- Holds a 10.4 inch touchscreen of 0.48 kg ahead of an upright steel frame, in a laboratory instrument.
- Datum: x from the screen's centre, y forward from the frame's front face, z up from the frame's lower pair of holes.
- Frame: 4.8 mm holes at x ±35, z 0 and 156, reached from behind only. The screen's leads come through it at x 0, z 91.
- Screen: 223 wide, 172 high, leaning back 10.5°. The centre of its rear face is at y 34, z 77.4. M3 threads there form a 75 mm square; a socket of 20 x 8 mm in the middle stands out 4 mm.
- The screen is joined to this part first, and its position sets the squeeze of a foam seal in front, from 3 to 2 mm.
- Loads: the screen's weight, 4.7 N, finger taps, and the seal's push: about 80 N, for a soft foam that gives 0.025 N/mm² at this squeeze over its 3130 mm².
- Indoors, dry. 2,000 a year.

A flat frame has to carry a leaning screen at a set distance, so one strip is bent into a hat with a sloping crown. The crown leans 10.5° and lies flat on the screen's back. The lower leg is longer than the upper one, which makes the slope without wedges or spacers.

The strip is 96 mm wide: enough for the 75 mm screw square, while the sides stay open. It is 1.5 mm galvanised steel, turret punched and bent. The seal pushes the screen back with about 80 N, and a firm finger adds 20 N. Taken as a strip that rests on its legs, with the screws 31 mm in from them, the crown bears 50 N x 31 mm = 1550 N mm. Beside its 30 mm hole that makes 63 N/mm², under half of the 140 N/mm² at which such steel may yield, so strength doesn't decide the thickness.

Both feet lie behind the screen, where no tool reaches them from the front. They therefore have M4 threads in collars drawn from the sheet, and the screws come through the frame from behind.

A 30 mm hole in the crown clears the screen's socket, which is 21.5 mm across its corners, and lets the leads reach it straight from the frame.

The part in CadQuery (millimetres):

```python
"""Display stand.

The brief's datum lies at (-32, 2, 227) here, and y runs backward.
"""

import math
import cadquery as cq


def tan(degrees):
    return math.tan(math.radians(degrees))


def spot(place, *point):
    return (place * cq.Location(point)).toTuple()[0]


CLEAR = {2: 2.4, 2.5: 2.9, 3: 3.4, 4: 4.8}
T = 1.5
COLLAR = 1.3
FRAME_Y = 2
SHELL = 3
CREASE = (-63, 214)
FACE_TILT = 10.5
SCREEN_X = -32
SCREEN_Z = 307
SCREEN = cq.Location(
    (SCREEN_X, CREASE[0] + (SCREEN_Z - CREASE[1]) * tan(FACE_TILT), SCREEN_Z), (90 - FACE_TILT, 0, 0)
)
DISPLAY, DISPLAY_AT = (223, 172, 9), SCREEN * cq.Location((0, 0, -SHELL - 2))
STAND_Z = (238, 372)
STAND_SCREWS = [(x, z) for x in (-35, 35) for z in (STAND_Z[0] - 11, STAND_Z[1] + 11)]

web = spot(DISPLAY_AT, 0, 0, -DISPLAY[2] - T / 2)
y, (low, high) = FRAME_Y - T / 2, STAND_Z


def side(s):
    """Corners (y, z) of the bent sheet's face that lies s behind its middle."""
    lean = [
        (web[1] + (z - web[2]) * tan(FACE_TILT) + s / math.cos(math.radians(FACE_TILT)), z)
        for z in (low + s, high - s)
    ]
    return [(y + s, low - 18), (y + s, low + s), *lean, (y + s, high - s), (y + s, high + 18)]


def at(points):
    """Picks the edges along x that pass through the given (y, z) points."""
    return lambda e: any(math.dist((e.Center().y, e.Center().z), p) < 0.01 for p in points)


front, back = side(-T / 2), side(T / 2)
inner = [front[1], back[2], back[3], front[4]]
outer = [back[1], front[2], front[3], back[4]]

stand = (
    cq.Workplane("YZ", origin=(SCREEN_X, 0, 0))
    .polyline(front + back[::-1])
    .close()
    .extrude(48, both=True)
)
stand = stand.edges("|X").filter(at(inner)).fillet(T)
stand = stand.edges("|X").filter(at(outer)).fillet(2 * T)

# Display screws and the opening between them
display_back = cq.Plane(DISPLAY_AT * cq.Location((0, 0, -DISPLAY[2])))
stand = stand.cut(
    cq.Workplane(display_back).rarray(75, 75, 2, 2).circle(CLEAR[3] / 2).extrude(4, both=True)
)
stand = stand.cut(cq.Workplane(display_back).circle(30 / 2).extrude(4, both=True))

# Tapped collars, drawn out of the sheet
stand = stand.union(
    cq.Workplane("XZ", origin=(SCREEN_X, FRAME_Y - T, 0))
    .pushPoints(STAND_SCREWS)
    .circle((4 + T) / 2)
    .extrude(COLLAR)
)
stand = stand.cut(
    cq.Workplane("XZ", origin=(SCREEN_X, FRAME_Y, 0))
    .pushPoints(STAND_SCREWS)
    .circle(4 / 2)
    .extrude(T + COLLAR)
)

result = stand
```
